- Sets the distance between the inner rings of two tapered roller bearings on a bevel pinion's shaft, and so their preload.
- The shaft is 25.02 mm there. The rings' facing ends stand 13 mm apart.
- A shim, nominally 0.5 mm and chosen at assembly, shares that gap.
- Beyond 31 mm diameter an abutment would touch the bearings' cages.
- A nut clamps rings, shim and spacer endwise. Gear thrust of up to 5.1 kN must not open the stack.
- It turns with the shaft at up to 1,154 rpm, in oil at up to 90 °C.
- 400 a year.

The job is a plain ring with two parallel faces. It is turned from S355 tube, which needs little cutting.

Its length is 12.5 mm, which leaves the 0.5 mm for the shim. Preload is then trimmed by changing a thin ring, and the spacer needs no fitting.

The outside takes the full 31 mm that the cages allow, for the widest faces. The bore of 25.2 mm slides over the shaft with about 0.2 mm of play. With 0.3 mm chamfers each face keeps about 200 mm². Even a 20 kN clamp, well above the 5.1 kN thrust, presses it with only 100 MPa.

The part in OpenSCAD (millimetres):

```openscad
// Inner spacer.

$fn = 96;

SHIM = 0.5;  // a pack, chosen at assembly and drawn as one ring
SPACER_LENGTH = 13;
INNER_SPACER = [31, 25.2, SPACER_LENGTH - SHIM];

module bush_section(d, bore, length, edge = 0.3) {
    polygon([
        [d / 2 - edge, 0],
        [d / 2, edge],
        [d / 2, length - edge],
        [d / 2 - edge, length],
        [bore / 2 + edge, length],
        [bore / 2, length - edge],
        [bore / 2, edge],
        [bore / 2 + edge, 0]
    ]);
}

module bush(d, bore, length, edge = 0.3) {
    rotate_extrude()
        bush_section(d, bore, length, edge);
}

bush(INNER_SPACER[0], INNER_SPACER[1], INNER_SPACER[2]);
```
